This part joins a drive wheel to the output shaft of a gearmotor in an indoor robot. Distances run outward along the shaft from the gearmotor's face.

- Shaft: 15 mm, from a shoulder of 18 mm diameter at 9 mm to its end at 35 mm, with an M5 thread in the end. A 5 x 5 x 20 mm parallel key lies from 13 to 33 mm and stands 2 mm out of the shaft.
- Wheel: 30 mm bore, four 5.5 mm holes on a 48 mm circle, in a web from 30 to 36 mm.
- Screw heads on the motor's mounting reach out to 13 mm, no nearer to the axis than 33 mm.
- Torque: 8 N m peak, both ways.
- Radial load: 480 N at 34 mm, when the robot tips onto one wheel.
- The wheel comes off on site without disturbing the shaft.
- 120 a year.

Bore, wheel seat and flange face must run true to each other, which makes this a turned part. C45 suits the key: 8 N m at 7.5 mm radius is 1,070 N, on 2 mm of height and 15 mm of straight flank, or 36 MPa.

The body is 30 mm across, which leaves 5.2 mm of steel outside the broached keyway. A 64 mm flange, 7 mm thick, backs the wheel's web at 30 mm, and a 29.9 mm spigot centres its bore. Four M5 threads in the flange let the wheel come off while the hub stays on.

The hub starts at the shaft's shoulder and ends at 36 mm, 1 mm past the shaft's end, so a screw and washer there clamp the hub and not the shaft. The flange begins at 23 mm, 10 mm clear of the motor's screw heads. Blackening, sealed with oil, keeps rust off indoors without spoiling the fits.

The model, in build123d:

```python
"""Wheel hub. Along z from the gearhead's face."""

import math
from build123d import *

LEAD_IN = 0.5
SHAFT_D = 15
SHAFT_SHOULDER = 9
KEY_W = 5
KEYWAY_TO = 9.8
HUB_END, HUB_D, HUB_FLANGE_D, HUB_FLANGE = 36, 30, 64, (23, 30)  # from the gearhead's face
WHEEL_BOLT_CIRCLE = 48
Z = Vector(0, 0, 1)
CUT = Mode.SUBTRACT
STANDING = (Align.CENTER, Align.CENTER, Align.MIN)


def corners(x, y):
    return [(x, -y), (-x, -y), (-x, y), (x, y)]


def polar(r, angle):
    return r * math.cos(math.radians(angle)), r * math.sin(math.radians(angle))


def bolt_square(circle):
    return corners(*polar(circle / 2, 45))


def facing(at, way, across=None):
    """A place whose z points along way."""
    return Plane(origin=Vector(at), x_dir=across, z_dir=way).location


def block(xs, ys, zs, mode=Mode.ADD):
    with Locations(tuple(sum(span) / 2 for span in (xs, ys, zs))):
        Box(*(abs(b - a) for a, b in (xs, ys, zs)), mode=mode)


def rods(starts, way, d, length, mode=Mode.ADD):
    """Bosses, or holes, that run from each start along way."""
    with Locations(*[facing(start, way) for start in starts]):
        Cylinder(d / 2, length, align=STANDING, mode=mode)


def revolved(profile):
    """A turned piece from its half section, as (diameter, z)."""
    with BuildPart() as piece:
        with BuildSketch(Plane.XZ):
            Polygon(*[(d / 2, z) for d, z in profile], align=None)
        revolve(axis=Axis.Z)
    return piece.part


HUB_OUTSIDE = [(HUB_D - 1, SHAFT_SHOULDER), (HUB_D, SHAFT_SHOULDER + LEAD_IN), (HUB_D, HUB_FLANGE[0]), (HUB_FLANGE_D - 1, HUB_FLANGE[0]), (HUB_FLANGE_D, HUB_FLANGE[0] + LEAD_IN),
               (HUB_FLANGE_D, HUB_FLANGE[1]), (HUB_D - 0.1, HUB_FLANGE[1]), (HUB_D - 0.1, HUB_END - LEAD_IN), (HUB_D - 1.1, HUB_END)]
HUB_INSIDE = [(SHAFT_D + 1, SHAFT_SHOULDER), (SHAFT_D, SHAFT_SHOULDER + LEAD_IN), (SHAFT_D, HUB_END)]

with BuildPart() as hub:
    add(revolved(HUB_OUTSIDE + HUB_INSIDE[::-1]))
    block((0, KEYWAY_TO), (-KEY_W / 2, KEY_W / 2), (0, HUB_END), CUT)
    rods(bolt_square(WHEEL_BOLT_CIRCLE), Z, 5, HUB_END, CUT)

result = hub.part
```
